A pair of sloping members ties the nose beam of an unmanned helicopter, which carries the radiator and part of the batteries, back to the top of the main truss. Each runs from the beam's upright rear face to the upright front face of a cross tube 595 mm further aft, and rises 211 mm on the way; its outboard side must be flush with the beam's end, 210 mm from the centreline, where a flat cheek plate covers both, and a 20 mm square shelf tube butts against its inboard side 312 mm aft of the beam. The gearbox's deck, a flat plate, lies on top of the cross tube with its edge flush with that front face. Allow for 1 kN along the member and 100 N downward from the shelf, outdoors, with 20 made a year.

Here the joints matter more than the loads. A cheek plate lies on one side and a square tube butts against the other, so both sides should be flat; a round tube would leave a gap under the plate and need a shaped cut at the shelf.

I use 25 mm square S355 tube with a 1.5 mm wall. The shelf's 100 N bends it with about 15 N m, or 15 MPa. Over its 631 mm length it would yield at about 48 kN before it buckled, against 1 kN, so a heavier wall would add mass for nothing.

The faces at its two ends are both upright. Both cuts are therefore 19.5° and parallel, and the same sawn piece fits left and right. It is welded in place and painted with the truss. Cut at that slope, its end is 26.5 mm high on a 25 mm cross tube: left so, it would stand 0.8 mm above the deck's seat, with the weld bead higher still, and the deck would not lie flat. Both are therefore ground flush with the top of the cross tube after welding, before painting. That leaves 0.8 mm of the upper wall at the very end; the other three sides alone would carry the 1 kN at about 10 MPa.

The part in CadQuery (millimetres):

```python
"""Upper nose brace."""

import math
import cadquery as cq

BAR = 25
WALL = 1.5
TOP_Z = 1195
TOP_Y = 195  # top cross tubes, each side of the mast
NOSE_Y = -815
NOSE_Z = 965

# The brace runs along its own X, from the nose beam's aft face to the top cross tube
run = (-TOP_Y - BAR / 2) - (NOSE_Y + BAR / 2)
rise = TOP_Z - (NOSE_Z + 19)
length = math.hypot(run, rise)
cos, sin, tan = run / length, rise / length, rise / run
spare = 80


def bar(size, r):
    return (
        cq.Workplane("XY")
        .box(length + 2 * spare, size, size)
        .edges("|X")
        .fillet(r)
        .translate((length / 2, 0, 0))
    )


stock = bar(BAR, 1.5 * WALL).cut(bar(BAR - 2 * WALL, 0.5 * WALL))

# Both ends are mitred to stand upright in the airframe
mitres = (
    cq.Workplane("XY")
    .polyline([
        (-BAR * tan, -BAR),
        (length - BAR * tan, -BAR),
        (length + BAR * tan, BAR),
        (BAR * tan, BAR),
    ])
    .close()
    .extrude(BAR, both=True)
)
brace = stock.intersect(mitres)

# Ground flush with the cross tube's top after welding, together with the bead, so that the deck lies flat
deck = cq.Plane(
    origin=(length + BAR / 2 * sin, BAR / 2 * cos, 0),
    xDir=(cos, -sin, 0),
    normal=(sin, cos, 0),
)
brace = brace.cut(cq.Workplane(deck).rect(4 * BAR, 2 * BAR).extrude(BAR))

result = brace
```
